The control panel of a laboratory pump needs a wipeable skin that frames its display and controls and gives the knob a scale.

Positions are (u, v) in mm, from the middle of the panel's lower edge.
- It is stuck into an L-shaped recess 1 mm deep: a band from u −81.8 to 81.8 and v 120.2 to 160.8, and a leg from u 32.7 to 81.8 down to v 15.7. Outer corners have a 3.3 mm radius, the inner one 13.7 mm.
- Under it lies a clear window 77 × 27 at (−26.5, 137); the display's visible area is 66 × 18.
- A 6 mm knob shaft passes at (58, 137), under a 13 mm knob.
- Four 11.5 mm square keys move at 15.2 mm pitch about (58, 81.5).
- A rocker switch at (58, 35.5) has a 19.2 × 12.9 body hole and a 21 × 15 flange that sits on the film.
- Wiped daily with 70% ethanol. Yearly need: 3,000.

PET film stands ethanol and takes adhesive. A laser cuts the outline and openings and engraves the scale in the same set-up, so no die is needed and the layout can still change.

At 0.5 mm thick the film lies 0.5 mm below the rim of its recess, where a cloth can't lift its edge. It is 0.3 mm smaller than the recess all round.

The display opening is 66 × 18 mm, which leaves the film lapping the window by 5.5 mm at the ends and 4.5 mm above and below. The key openings are 12.1 mm square, 0.3 mm clear on each side, and the webs between them are 3.1 mm, wide enough to handle and stick down. The rocker's opening is 20.4 × 13.3 mm, so its flange hides the cut edge.

The shaft gets an 8 mm hole, which the knob covers. Twelve dots, 2 mm across and 0.15 mm deep, stand on a 17.5 mm radius, well outside the knob.

The part in CadQuery (millimetres):

```python
"""Panel film."""

import cadquery as cq

BOTH = (1, -1)
FILM_HALF, FILM_LOW, FILM_HIGH, FILM_STEP = 81.5, 16, 160.5, (33, 120.5)
FILM_T = 0.5
DISPLAY_AT = (-26.5, 137)
VIEW = (66, 18)
DIAL_AT, DIAL_R, DIAL_MARKS, MARK_D, MARK_DEPTH = (58, 137), 17.5, 12, 2, 0.15
KEYPAD_AT = (DIAL_AT[0], 81.5)
KEY = 11.5
KEYS = [(-a * 7.6, b * 7.6) for b in BOTH for a in BOTH]
KEYS_AT = [(KEYPAD_AT[0] + x, KEYPAD_AT[1] + y) for x, y in KEYS]
ROCKER_AT = (DIAL_AT[0], 35.5)
ROCKER_HOLE = (19.2, 12.9)

x, y = FILM_STEP
film = (
    cq.Workplane("XY")
    .polyline([
        (x, FILM_LOW), (FILM_HALF, FILM_LOW), (FILM_HALF, FILM_HIGH),
        (-FILM_HALF, FILM_HIGH), (-FILM_HALF, y), (x, y),
    ])
    .close()
    .extrude(FILM_T)
    .edges("|Z and (<X or >X or <Y)")
    .fillet(3)
    .edges("|Z")
    .edges(cq.selectors.NearestToPointSelector((x, y, FILM_T / 2)))
    .fillet(14)
)

display = (
    cq.Workplane("XY")
    .center(*DISPLAY_AT)
    .rect(*VIEW)
    .extrude(FILM_T)
    .edges("|Z")
    .fillet(1)
)
dial = cq.Workplane("XY").center(*DIAL_AT).circle(4).extrude(FILM_T)
keys = (
    cq.Workplane("XY")
    .pushPoints(KEYS_AT)
    .rect(KEY + 0.6, KEY + 0.6)
    .extrude(FILM_T)
    .edges("|Z")
    .fillet(1.3)
)
rocker = (
    cq.Workplane("XY")
    .center(*ROCKER_AT)
    .rect(ROCKER_HOLE[0] + 1.2, ROCKER_HOLE[1] + 0.4)
    .extrude(FILM_T)
)
marks = (
    cq.Workplane("XY", origin=(*DIAL_AT, FILM_T))
    .polarArray(DIAL_R, 0, 360, DIAL_MARKS)
    .circle(MARK_D / 2)
    .extrude(-MARK_DEPTH)
)

result = film.cut(display).cut(dial).cut(keys).cut(rocker).cut(marks)
```
